- The end of a robot arm: it carries the gripper, a small circuit board and the gripper's socket.
- Datum: the tool face, z = 0, positive toward the arm.
- Tool face to ISO 9409-1-50-4-M6: 63 h8 register, 31.5 H7 recess, four M6 and a 6 H7 dowel hole on a 50 mm circle.
- Arm side: a 63 h7 spigot with its shoulder at z = 50, 16 radial M3 threads at z = 43, and an O-ring on a 61.5 mm nose ending at z = 33. A 3 mm dowel sits at 35 mm radius, midway between two of the threads. A housing with a 76.6 mm bore turns round this end, and a band 80 mm across covers the screws.
- Board: 60.6 mm across, underside at z = 27, three M2.5 screws at 24.5 mm radius. A plug and a looped 2.5 mm lead hang below it.
- Socket: M8 × 1, 7 mm thread, 11 mm collar, radial at z = 20.
- Loads: 7 kg centred 50 mm ahead of the face; 54 N m twist.
- IP54; 600 a year.

Nearly every surface needs machining, so I turn it from 6061 bar, then mill and drill it.

The body is 80 mm across and 50 mm long. An 8 mm web separates the recess from the board's room. The M6 threads are blind, 8 mm deep, and their drill points stop 2.5 mm short of that room, so the tool side stays closed.

The neck is 6.5 mm thick and clamps the spigot by its 16 countersunk screws. Its bore is finished to 63 H6, as in a loose fit the screws would only bend the neck, not press it on the spigot. A smaller bore behind them takes the O-ring.

The board rests on a shelf at z = 27. A 43 mm round room below it is tight for the looped lead, so three milled bays widen it to 49 mm. The lobes left between them take the board screws. The socket stands on a 12 mm wide flat, and its hole opens into one of the bays.

The part in CadQuery (millimetres):

```python
"""Tool flange. Here z = 0 is the plane of the radial screws, and the tool face lies at z = -43; +z points toward the arm."""

import math
import cadquery as cq

PITCH = {2: 0.4, 2.5: 0.45, 3: 0.5, 4: 0.7, 5: 0.8, 6: 1, 8: 1.25}
CLEAR = {2: 2.4, 2.5: 2.9, 3: 3.4, 4: 4.5, 6: 6.6, 8: 9}
DRILL_POINT = 0.3  # of the diameter
PRESS = 0.005
LEAD_IN = 0.5
BAND_WIDTH, BAND_THICK = 6.5, 2  # of the band that covers the radial screws
SHOULDER = -BAND_WIDTH / 2
NECK_END = 7
SEAL_STEP, RAMP = 0.7, (-4, -5.2)  # the O-ring passes the screws' holes untouched, and a ramp of 30 degrees leads it into a narrower bore
SEAM_SCREW = 3
COUNTERSINK = (6, 0.35)
DOWEL_ANGLE = 90


class SMALL_SEAM:
    r, bore, count = 40, 31.5, 16
    dowel, dowel_length, dowel_r = 3, 8, 35


BOARD_THICK = 1.6


class TOOL:
    face, register, recess = -43, (63, 6), (31.5, 6)

    class screws:
        d, length, r, count, start, seat = 6, 8, 25, 4, 45, -43

    dowel, floor, room = (6, 7), -29, 21.5

    class board_screws:
        d, length, r, count, start, seat = 2.5, 6, 24.5, 3, 30, -14.4

    socket_at, socket_face, socket_flat, socket_thread = -23, 38.6, 12, (8, 1, 7)


class BAYS:
    r, width, arc = 18.5, 12, 80
    angles = [TOOL.board_screws.start + 360 * (k + 0.5) / TOOL.board_screws.count for k in range(TOOL.board_screws.count)]


def bevelled(profile):
    """The corners of a turned profile of (radius, height) points; a third number chamfers that corner."""
    points = []
    for before, corner, after in zip(profile[-1:] + profile, profile, profile[1:] + profile[:1]):
        for other in (before, after) if len(corner) > 2 else ():
            share = corner[2] / math.dist(corner[:2], other[:2])
            points.append(tuple(c + (o - c) * share for c, o in zip(corner[:2], other)))
        if len(corner) == 2:
            points.append(corner)
    return points


def turned(profile):
    return cq.Workplane("XZ").polyline(bevelled(profile)).close().revolve(360, (0, 0, 0), (0, 1, 0))


def drilled(d, depth):
    """A hole from z = 0 downward, with the drill's point."""
    return turned([(0, 0), (d / 2, 0), (d / 2, -depth), (0, -depth - DRILL_POINT * d)])


def pilot_depth(d, depth):
    return depth + 2 * PITCH[d]


def tapped(d, depth):
    """A blind thread from z = 0 downward."""
    core, deep = (d - PITCH[d]) / 2, pilot_depth(d, depth)
    return turned([(0, 0), (d / 2, 0), (d / 2, -depth), (core, -depth), (core, -deep), (0, -deep - 2 * DRILL_POINT * core)])


def thread_depth(screws, face):
    """How deep a thread goes below the face that these screws enter."""
    return screws.length - abs(screws.seat - face) + 2 * PITCH[screws.d]


def turn(angle):
    return cq.Location((0, 0, 0), (0, 0, 1), angle)


def circle_of(screws, z=None, up=False):
    """The places of a circle of screws; up turns their tips toward +z."""
    place = cq.Location((screws.r, 0, screws.seat if z is None else z), (1, 0, 0), 180 if up else 0)
    return [turn(screws.start + 360 * k / screws.count) * place for k in range(screws.count)]


def cut_at(body, tool, places):
    for place in places:
        body = body.cut(cq.Workplane(obj=tool.val().moved(place)), clean=False)
    return body


def seam_screws(seam):
    """Radial places, z outward, between which the dowel stands."""
    place = cq.Location((seam.r - BAND_THICK, 0, 0), (0, 1, 0), 90)
    return [turn(DOWEL_ANGLE + 360 * (k + 0.5) / seam.count) * place for k in range(seam.count)]


def dowel_place(seam):
    return turn(DOWEL_ANGLE) * cq.Location((seam.dowel_r, 0, NECK_END))


def dowel_depth(seam):
    return seam.dowel_length / 2 + 0.5


def cut_neck_holes(body, seam):
    (d, deep), hole, through = COUNTERSINK, CLEAR[SEAM_SCREW] / 2, seam.bore - seam.r + BAND_THICK - 1
    screw_hole = turned([(0, 1), (d / 2, 1), (d / 2, -deep), (hole, hole - d / 2 - deep), (hole, through), (0, through)])
    body = cut_at(body, screw_hole, seam_screws(seam))
    return cut_at(body, drilled(seam.dowel - 2 * PRESS, dowel_depth(seam) + 0.5), [dowel_place(seam)])


def seal_bore_profile(seam):
    """Below the screws: the ramp, and the bore in which the O-ring seals."""
    return [(seam.bore, RAMP[0]), (seam.bore - SEAL_STEP, RAMP[1])]


def tool_flange_profile():
    seam, (register, height), (recess, depth) = SMALL_SEAM, TOOL.register, TOOL.recess
    r, shelf = seam.r - BAND_THICK, TOOL.board_screws.seat - BOARD_THICK
    return [(0, TOOL.face + depth), (recess / 2, TOOL.face + depth), (recess / 2, TOOL.face, LEAD_IN), (register / 2, TOOL.face, LEAD_IN), (register / 2, TOOL.face + height),
            (seam.r, TOOL.face + height, 1), (seam.r, SHOULDER), (r, SHOULDER), (r, NECK_END, LEAD_IN), (seam.bore, NECK_END, LEAD_IN), *seal_bore_profile(seam),
            (seam.bore - SEAL_STEP, shelf), (TOOL.room, shelf), (TOOL.room, TOOL.floor), (0, TOOL.floor)]


def bay(height):
    """A curved slot with round ends, centred on +x, from the floor upward."""
    inner, outer = BAYS.r - BAYS.width / 2, BAYS.r + BAYS.width / 2
    x, y = math.cos(math.radians(BAYS.arc / 2)), math.sin(math.radians(BAYS.arc / 2))
    return (
        cq.Workplane("XY", origin=(0, 0, TOOL.floor))
        .moveTo(outer * x, -outer * y)
        .threePointArc((outer, 0), (outer * x, outer * y))
        .tangentArcPoint((inner * x, inner * y), relative=False)
        .threePointArc((inner, 0), (inner * x, -inner * y))
        .tangentArcPoint((outer * x, -outer * y), relative=False)
        .close()
        .extrude(height)
    )


TOOL_SOCKET = cq.Location((TOOL.socket_face, 0, TOOL.socket_at), (0, 1, 0), 90)

d, pitch, length = TOOL.socket_thread
shelf = TOOL.board_screws.seat - BOARD_THICK

flange = turned(tool_flange_profile())
flange = cut_at(flange, bay(shelf - TOOL.floor), [turn(angle) for angle in BAYS.angles])
flange = cut_neck_holes(flange, SMALL_SEAM)
flange = cut_at(flange, tapped(TOOL.screws.d, TOOL.screws.length), circle_of(TOOL.screws, up=True))
flange = cut_at(flange, drilled(*TOOL.dowel), [cq.Location((TOOL.screws.r, 0, TOOL.face), (1, 0, 0), 180)])
flange = cut_at(flange, tapped(TOOL.board_screws.d, thread_depth(TOOL.board_screws, shelf)), circle_of(TOOL.board_screws, shelf))
flange = flange.cut(
    cq.Workplane("XY", origin=(TOOL.socket_face, 0, TOOL.socket_at))
    .box(SMALL_SEAM.r, 2 * SMALL_SEAM.r, TOOL.socket_flat, centered=(False, True, True))
)
socket = turned([(0, 0), (d / 2, 0), (d / 2, -length - 2), ((d - pitch) / 2, -length - 2), ((d - pitch) / 2, -16), (0, -16)])
flange = cut_at(flange, socket, [TOOL_SOCKET])

result = flange
```
